Above the tower's suction motor lies a foam filter, 80 mm across and 4 mm thick, on the floor of the bag chamber. It needs something on top that keeps it flat and in place, yet lets the air through.

From the filter's centre on that floor: a round rim, 80.2 mm inside, stands 6.6 mm high. A 5 mm boss, 4 mm high, comes up through the foam with a pilot hole for a 2.2 mm thread-forming screw. The floor is solid outside a 58 mm circle and spoked within it.

Air is drawn down at up to 20 kPa. If a full bag sags and covers everything, that is 100 N on the disc. Owners take it off to change the foam. Yearly need: 50,000.

Air comes first, so this is a flat wheel rather than a perforated plate. Three rings, a 12 mm hub and eight arms cover about 1,710 of 5,000 mm², which leaves two thirds open. No gap between rings is wider than 10 mm, so the foam can't bulge far through.

The outer ring is 79.8 mm across and drops into the rim with 0.2 mm all round. At 2 mm thick the wheel lies on the boss and the foam, and its skirt stands on the floor, with the top 0.6 mm below the rim's edge. One screw in the middle holds it, so changing the foam means undoing just that.

Without a skirt, the 100 N of a sagging bag would bend the arms, because the foam is too soft to hold the outer ring up: even spread over all the solid floor outside 58 mm, some 2,380 mm², it is 42 kPa, and filter foam is squashed at about 10. The ring would sink until the floor stopped it, up to 4 mm down. Bending arms 31.5 mm long and 2 mm high that far takes 3 × 2,200 MPa × 1 mm × 4 mm / (31.5 mm)², or 27 MPa. Each arm's share of the load, between hub and ring, adds at most 41 N·mm on a section 2.2 mm wide, or 28 MPa. Together that would be 55 MPa, over a third above the 40 or so at which ABS yields.

So the outer ring has a skirt, 2.4 mm thick, that reaches 4 mm down to the solid floor. The foam's designer is asked to cut it and its spares to 75 mm instead of 80, to lie inside the skirt; that still laps the solid floor by 8.5 mm all round the 58 mm circle. Held at both ends, the arms see at most 28 MPa, and ABS is enough. It's injection moulded between two plates, one of them grooved for the skirt, and gated at the rim.

The model, in CadQuery:

```python
"""Filter grille. z = 0 is the wheel's underside, 4 mm above the bag chamber's floor, on which the skirt stands."""

import math

import cadquery as cq

DRAFT = 0.6
SMALL = 2.5

part = cq.Workplane("XY").circle(12 / 2).extrude(2)
for outer, inner in ((79.8, 75), (56, 52), (32, 28)):
    part = part.union(cq.Workplane("XY").circle(outer / 2).circle(inner / 2).extrude(2))

spoke = cq.Workplane("XY").box(78, 2.2, 2, centered=(True, True, False))
for a in range(0, 180, 45):
    part = part.union(spoke.rotate((0, 0, 0), (0, 0, 1), a))

# skirt round the foam, which is too soft to hold the outer ring up
lean = 4 * math.tan(math.radians(DRAFT))
skirt = (
    cq.Workplane("XZ")
    .polyline([(75 / 2, 0), (79.8 / 2, 0), (79.8 / 2 - lean, -4), (75 / 2 + lean, -4)])
    .close()
    .revolve(360, (0, 0), (0, 1))
)
part = part.union(skirt)

result = part.cut(cq.Workplane("XY").circle(SMALL / 2).extrude(2))
```
